Four wires run through a robot joint's hollow shaft, and this bush holds them at the output end. The shaft is a steel tube with a 7 mm bore and a 9 mm outside; its end face is the datum, and screw heads round it leave 13 mm free. The wires are two AWG22 and two AWG26 with PTFE insulation, a bundle of about 3 mm. The joint turns 175° each way, and the wires must twist along the 100 mm to the next hold instead of sliding or rubbing on the tube's edge. Beyond the datum they bend away sideways. Gear grease may reach the bush. It goes in by hand and must stay put without other parts; 6,000 a year are wanted.

It must grip slippery wires and a smooth bore at once, by its own springiness. That calls for rubber, and NBR withstands the grease. Compression moulding suits so small a round part at this volume.

The shank is 7.5 mm across for its first 3 mm, so the 7 mm bore squeezes it by 0.25 mm a side. It then tapers to 6.6 mm at its end, 5.5 mm deep, which lets it start by hand. The squeeze also closes the 2.8 mm hole on the bundle.

A head of 8.6 mm, 1.5 mm thick, stops on the tube's end face and stays within its 9 mm outside. The hole flares to 6.2 mm at the head, so the wires bend over a rubber slope and never meet the steel edge.

CAD program (CadQuery, mm):

```python
"""Small wire bush.

make_bush draws it with z = 0 on the tube's end face, the head toward +z and the shank toward -z.
The result stands at its place in the first wrist joint of the posed arm, with the origin on the floor, in the arm's base axis.
"""

import cadquery as cq

SHOULDER_HEIGHT = 122
UPPER_ARM = 408
FOREARM = 376
FOREARM_STEP = 121.5  # from the upper arm back toward the base axis
POSE = (-37, -24, 112, -87, 68, 90)  # from the upright arm
RECESS = 5.5  # a flange enters the next piece so far
BUSH_HEAD = 1.5
BUSH_SHANK = 5.5
BUSH_FLARE = 3
BUSH_GRIP = 0.25  # over its hole, a side

LARGE_REACH = 140.5  # axis to axis
SMALL_REACH, SMALL_RIM = 102.5, 47.5  # axis to axis; the branch's rim
TUBE_BORE, BUSH_BORE = 7, 2.8
FACE = SMALL_RIM - RECESS - SMALL_REACH  # the output flange's face
MOUNT = 776


def make_bush(bore, seat):
    r, shank, head = bore / 2, seat / 2 + BUSH_GRIP, seat / 2 + 0.8
    return (
        cq.Workplane("XZ")
        .polyline([
            (r, BUSH_HEAD - BUSH_FLARE),
            (head - 1.2, BUSH_HEAD),
            (head, BUSH_HEAD),
            (head, 0),
            (shank, 0),
            (shank, -3),
            (seat / 2 - 0.2, -BUSH_SHANK),
            (r + 0.1, -BUSH_SHANK),
        ])
        .close()
        .revolve(360, (0, 0, 0), (0, 1, 0))
    )


def pos(x, y, z):
    return cq.Location(cq.Vector(x, y, z))


def turn_x(angle):
    return cq.Location(cq.Vector(0, 0, 0), cq.Vector(1, 0, 0), angle)


def turn_z(angle):
    return cq.Location(cq.Vector(0, 0, 0), cq.Vector(0, 0, 1), angle)


def wrist():
    """Frame of the first wrist joint's output flange, in the pose of the arm."""
    side = cq.Location(cq.Plane(origin=(LARGE_REACH, 0, 0), xDir=(0, 0, 1), normal=(1, 0, 0)))
    in1 = pos(0, 0, MOUNT + SHOULDER_HEIGHT) * turn_z(-90) * turn_z(POSE[0])
    in2 = in1 * side * turn_z(-POSE[1])
    in3 = in2 * pos(UPPER_ARM, 0, 0) * turn_z(180)
    out3 = in3 * turn_z(-POSE[2])
    in4 = out3 * pos(-FOREARM, 0, -FOREARM_STEP) * turn_x(180)
    return in4 * turn_z(POSE[3])


place = wrist() * pos(0, 0, FACE) * turn_x(180)
result = cq.Workplane(obj=make_bush(BUSH_BORE, TUBE_BORE).val().moved(place))
```
